Radio leakage at 25 GHz must not escape through the joint between two plated metal shells of an optical module, and one seal on each side of the joint stops it, so 400,000 are needed a year. Each lies in a groove 0.85 mm wide and 0.55 mm deep, whose middle line runs through (23.75, 3), (23.75, 6.8), (41.3, 6.8), (42.6, 8.1) and (61, 8.1) in mm from the module's front datum and centre line, with corners of radius 1. The flat face of the other shell closes the groove, but may bow away by 0.05 mm, and the case runs from -40 to 85 °C.

The seal has to conduct, stay elastic in the cold and follow a bent groove. Silicone filled with nickel-graphite does this.

A round bead of 0.7 mm stands 0.15 proud of the groove, so closing the joint squeezes it by 21%. Where the shells bow apart by 0.05 it still keeps 0.10. Its section is 0.38 mm² in a groove of 0.47 mm², so the rubber has somewhere to go and does not hold the joint open.

The bead is pressed to the groove's path, corners included, so it drops in without being stretched. The mould parts at the middle plane, which puts the flash at the sides of the bead and off the sealing faces. A round section is the same from above and below, so one shape turned over serves both sides.

The model, in OpenSCAD:

```openscad
// Seam gasket. A conductive bead for one side of the seam, drawn at its free size

$fn = 96;

HOOK_TIP = [61.3, 2.1];
BAY_HALF = 7.05;
BULKHEAD = [22.5, 25];
NARROW_HALF = 5.75;
BAY_X = 43.3;  // the bay is narrow beside the latch, and wide from here on
GASKET_D = 0.7;
GASKET_OFF = 1.05;
GASKET_R = 1;
GASKET_PATH = [
    [(BULKHEAD[0] + BULKHEAD[1]) / 2, 3],
    [(BULKHEAD[0] + BULKHEAD[1]) / 2, NARROW_HALF + GASKET_OFF],
    [BAY_X - 2, NARROW_HALF + GASKET_OFF],
    [BAY_X - 0.7, BAY_HALF + GASKET_OFF],
    [HOOK_TIP[0] - 0.3, BAY_HALF + GASKET_OFF]
];

// Direction of the line from a to b, in degrees
function heading(a, b) = atan2(b[1] - a[1], b[0] - a[0]);

// Stations [point, heading] along the arc that rounds corner p between a and b
function bend(a, p, b, r) =
    let (
        h = heading(a, p),
        turn = (heading(p, b) - h + 540) % 360 - 180,
        side = sign(turn),
        start = p - r * tan(abs(turn) / 2) * [cos(h), sin(h)],
        centre = start + side * r * [-sin(h), cos(h)],
        steps = ceil($fn * abs(turn) / 360)
    )
    [for (i = [0 : steps])
        let (t = h + turn * i / steps)
        [centre + side * r * [sin(t), -cos(t)], t]];

// Round bead of diameter d along a path in the XY plane, its corners rounded to r
module bead(path, d, r) {
    last = len(path) - 1;
    stations = [
        [path[0], heading(path[0], path[1])],
        for (i = [1 : last - 1]) each bend(path[i - 1], path[i], path[i + 1], r),
        [path[last], heading(path[last - 1], path[last])]
    ];
    n = $fn;
    rings = len(stations);

    polyhedron(
        points = [
            for (s = stations, j = [0 : n - 1])
                let (a = 360 * j / n, w = d / 2 * cos(a))
                [s[0][0] - w * sin(s[1]), s[0][1] + w * cos(s[1]), d / 2 * sin(a)]
        ],
        faces = [
            [for (j = [0 : n - 1]) j],
            for (i = [0 : rings - 2], j = [0 : n - 1])
                let (k = (j + 1) % n)
                [i * n + j, (i + 1) * n + j, (i + 1) * n + k, i * n + k],
            [for (j = [n - 1 : -1 : 0]) (rings - 1) * n + j]
        ],
        convexity = 4
    );
}

bead(GASKET_PATH, GASKET_D, GASKET_R);
```
